- A recess behind a machine's front panel, so that knees and trolleys do not knock the main switch.
- The panel is 1.5 mm steel with an opening 104 wide and 144 high. The datum is the opening's centre, on the panel's rear face.
- Rotary isolator, centred 23 mm above the datum: front plate 68 x 68, shaft hole at least 12 mm, four M4 screws on a 48 mm square. Its handle stands 32 mm off the mounting face.
- Push button, 47 mm below the datum: M16 neck, 23 mm rim.
- Fingers must get round the 56 mm handle.
- Mains wiring lies behind; 100 mm of depth is free.
- Indoor use. 100 a year.

The handle needs 32 mm of depth, so I set the mounting face 36 mm behind the panel's front. The handle then ends 4 mm inside. The opening leaves 24 mm on each side of it for fingers.

The well is one blank of 1.5 mm DC01, laser-cut with all its holes: 12.5 mm for the shaft, four of 4.5 mm, and 16.5 mm for the button. Four sides fold up from the floor, and their free edges meet the back of the panel for welding.

Each side stops 2.5 mm short of the inside corner at both ends, so that the bends do not run into each other. That leaves gaps of about 3.5 mm, too narrow for a finger to reach the wiring. The well is coated after it is welded in, so the joint is covered too.

The model, in CadQuery:

```python
"""Switch well. z = 0 is the back of its floor, 36 behind the datum; z points to the panel, and y is up."""

import cadquery as cq

BOTH = (-1, 1)
SHEET = 1.5
BEND = 2
ISOLATOR_Z = 378
KEY_Z = 308
SWITCH_WELL, SWITCH_WELL_Z, WELL_DEPTH = (104, 144), 355, 36


def square(a, b=None):
    return [(s * a / 2, t * (b or a) / 2) for s in BOTH for t in BOTH]


def folded(plane, size, depth, length):
    """A channel of bent sheet; size is inside."""
    out = size / 2 + SHEET
    outer = BEND + SHEET
    return (
        cq.Workplane(plane)
        .moveTo(-out, depth)
        .lineTo(-out, outer)
        .tangentArcPoint((outer, -outer))
        .lineTo(out - outer, 0)
        .tangentArcPoint((outer, outer))
        .lineTo(out, depth)
        .lineTo(out - SHEET, depth)
        .lineTo(out - SHEET, outer)
        .tangentArcPoint((-BEND, -BEND))
        .lineTo(-out + outer, SHEET)
        .tangentArcPoint((-BEND, BEND))
        .lineTo(-out + SHEET, depth)
        .close()
        .extrude(length / 2, both=True)
    )


ISOLATOR_HOLES = square(48)


def open_box(w, h, depth):
    """Four sides folded up from a floor on z = 0; w and h are inside."""
    sides = folded("XZ", w, depth, h - 2 * BEND - 1)
    ends = folded("YZ", h, depth, w - 2 * BEND - 1)
    return sides.union(ends)


result = (
    open_box(*SWITCH_WELL, WELL_DEPTH)
    .copyWorkplane(cq.Workplane("XY"))
    .pushPoints([(0, ISOLATOR_Z - SWITCH_WELL_Z)])
    .circle(12.5 / 2)
    .cutThruAll()
    .pushPoints([(x, ISOLATOR_Z - SWITCH_WELL_Z + y) for x, y in ISOLATOR_HOLES])
    .circle(4.5 / 2)
    .cutThruAll()
    .pushPoints([(0, KEY_Z - SWITCH_WELL_Z)])
    .circle(16.5 / 2)
    .cutThruAll()
)
```
